On top of a truck's sensor column sits a wider head that overhangs to the front. I need the piece that makes the step between them: it stiffens the joint below the head and holds a curved closing sheet.

Datum: the column's front face and its top edge. The column is 172 wide. The head is 200 wide and stands on a tray that lies on the column's top, is 195 wide and reaches 71 ahead of the column. The closing sheet is 201.9 wide and 1.5 thick. Its outer face starts 92 ahead of the column and 5 below the top, runs back level to a corner 31 ahead that is rounded by 56, and ends 19 ahead at 113 below. Both its side edges must be held. The head is light, a few kilograms. It works indoors. 300 a year.

The sheet needs an edge to lie against on both sides, and the column needs a face to carry them. One channel gives both: its web lies on the column's front, and its two flanges reach forward as gussets. I cut and brake it from 3.04 mm S235, which welds readily to column, tray and sheet.

The channel is 209 wide outside, which leaves 209 − 2 × 3.04 = 202.9 between the flanges. The sheet so has 0.5 a side, which its welds close. A channel of 208 would leave 201.9, the sheet's own width, with no play, and a braked channel can come out 0.5 narrower. The flanges' front edges follow the sheet's outer face: 19 deep at the bottom, then the 56 radius, and 92 deep at the top, where a strip 5 high runs out beside the sheet. The web is 113 high and ends level with the column's top, where its edge can be welded under the tray. The gussets stand outside the tray and do not touch it, so they stiffen the web and hold the sheet, and of this part only the web's weld stiffens the joint. That is enough here: a head of 5 kg, 100 ahead of the column, would bend the 195 x 3.04 tray with 5 N m, or 16 MPa. Two small triangular openings with rounded corners pierce each gusset. The bends have an inner radius of one sheet thickness.

CAD program (FreeCAD, mm):

```python
"""Head support. A channel on the column's face, whose flanges are cut into pierced gussets.
Drawn in the truck's coordinates: the column's front face is at y = -176 and its top edge at z = 1895; forward is -y."""

import math

import FreeCAD as App
import Part
from FreeCAD import Vector

T3 = 3.04
COLUMN_FRONT = -176
COLUMN_TOP = 1895
SUPPORT_HALF, SUPPORT_LOW, SUPPORT_KNEE, SUPPORT_TOE, SUPPORT_R = 104.5, 1782, COLUMN_FRONT - 19, COLUMN_FRONT - 92, 56   # the closing sheet has 0.5 a side between the flanges


def outline(*corners):
    """A face through corners (x, y), or (x, y, radius) where it is rounded; always counter-clockwise."""
    points = [Vector(c[0], c[1], 0) for c in corners]
    arcs, ends = [], []
    for k, p in enumerate(points):
        if len(corners[k]) == 2:
            arcs.append(None)
            ends.append((p, p))
            continue
        radius = corners[k][2]
        before = (points[k - 1] - p).normalize()
        after = (points[(k + 1) % len(points)] - p).normalize()
        angle = before.getAngle(after) / 2
        reach = radius / math.tan(angle)
        start, end = p + before * reach, p + after * reach
        middle = p + (before + after).normalize() * (radius / math.sin(angle) - radius)
        arcs.append(Part.Arc(start, middle, end).toShape())
        ends.append((start, end))
    edges = []
    for k, arc in enumerate(arcs):
        if arc:
            edges.append(arc)
        edges.append(Part.LineSegment(ends[k][1], ends[(k + 1) % len(ends)][0]).toShape())
    return Part.Face(Part.Wire(edges))


def channel(half, web, toe, radius=T3):
    """A U in plan, with its web's outer face at y = web and its toes at y = toe, forward of the web."""
    return outline(
        (half, toe), (half, web, radius + T3), (-half, web, radius + T3), (-half, toe),
        (-half + T3, toe), (-half + T3, web - T3, radius), (half - T3, web - T3, radius), (half - T3, toe),
    )


def across(face):
    """A cutter through both flanges; the face's x and y become y and z."""
    cutter = face.extrude(Vector(0, 0, 2 * (SUPPORT_HALF + 1)))
    cutter.Placement = App.Placement(Vector(-SUPPORT_HALF - 1, 0, 0), App.Rotation(Vector(1, 1, 1), 120))
    return cutter


toe, knee = SUPPORT_TOE, SUPPORT_KNEE
support = channel(SUPPORT_HALF, COLUMN_FRONT, toe).extrude(Vector(0, 0, COLUMN_TOP - SUPPORT_LOW))
support.translate(Vector(0, 0, SUPPORT_LOW))
for face in (
    outline((knee, SUPPORT_LOW - 1), (knee - 12, COLUMN_TOP - 5, SUPPORT_R), (toe - 1, COLUMN_TOP - 5), (toe - 1, SUPPORT_LOW - 1)),
    outline((-191, 1888, 1.5), (-226, 1888, 1.5), (-209, 1872, 1.5)),
    outline((-190, 1882, 1.5), (-204, 1868, 1.5), (-190, 1852, 1.5)),
):
    support = support.cut(across(face))

result = support
Part.show(result)
```
